Each motor housing on our drone has a status light on the circuit board inside. Please design the window it shines through. It must spread or pass the light, close the opening against dust, and survive knocks in the field.

The housing is round, 37 mm in outer radius, with a 2.4 mm wall. Its opening starts at the lower rim, where it is 13.6 mm wide, and narrows to 13 mm at the top, 14.5 mm higher. The two top corners have a 1 mm radius. The board behind reaches 33 mm from the housing's axis. There is no load beyond handling. Six per drone, 1,800 a year.

Polycarbonate passes the light and takes knocks without cracking. With 1,800 a year of one small flat shape, a two-part mould is the cheap way to make it.

The outline follows the opening with 0.05 mm of room at the sides and top, enough for a thin line of glue.

The piece is flat although the housing is round, which keeps the mould plain. Across 13 mm the round wall curves by about 0.6 mm. Added to the 2.4 mm wall that makes 3 mm, so a 3 mm plate fills the opening from the inside of its edges to the outside of its middle. Set 0.2 mm proud at the middle, its back stays 1.2 mm clear of the board.

The flat front stands out most at its two sides, so its edges have a 0.5 mm chamfer.

The model, in build123d:

```python
"""Lens. It lies flat, with its back at z = 0 and its front up; y runs up the housing from half the height of its 21 mm wall, so the lower rim is at y = -10.5."""

from build123d import *

PAN_H = 21
LENS_W, LENS_H, LENS_T = 13, 14.5, 3


def outline(points):
    """A polygon; a third number rounds that corner."""
    with BuildSketch(mode=Mode.PRIVATE) as sketch:
        with BuildLine():
            Polyline(*[p[:2] for p in points], close=True)
        make_face()
        for x, y, r in (p for p in points if len(p) == 3):
            fillet(sketch.vertices().sort_by_distance((x, y, 0))[0], r)
    face = sketch.sketch.face()
    return face if face.normal_at().Z > 0 else -face


def lens_shape(play):
    w, low = LENS_W / 2 - play, -PAN_H / 2
    return [(-w - 0.3, low), (w + 0.3, low), (w, low + LENS_H - play, 1), (-w, low + LENS_H - play, 1)]


with BuildPart() as lens:
    extrude(outline(lens_shape(0.05)), LENS_T)
    chamfer(lens.edges().group_by(Axis.Z)[-1], 0.5)

result = lens.part
```
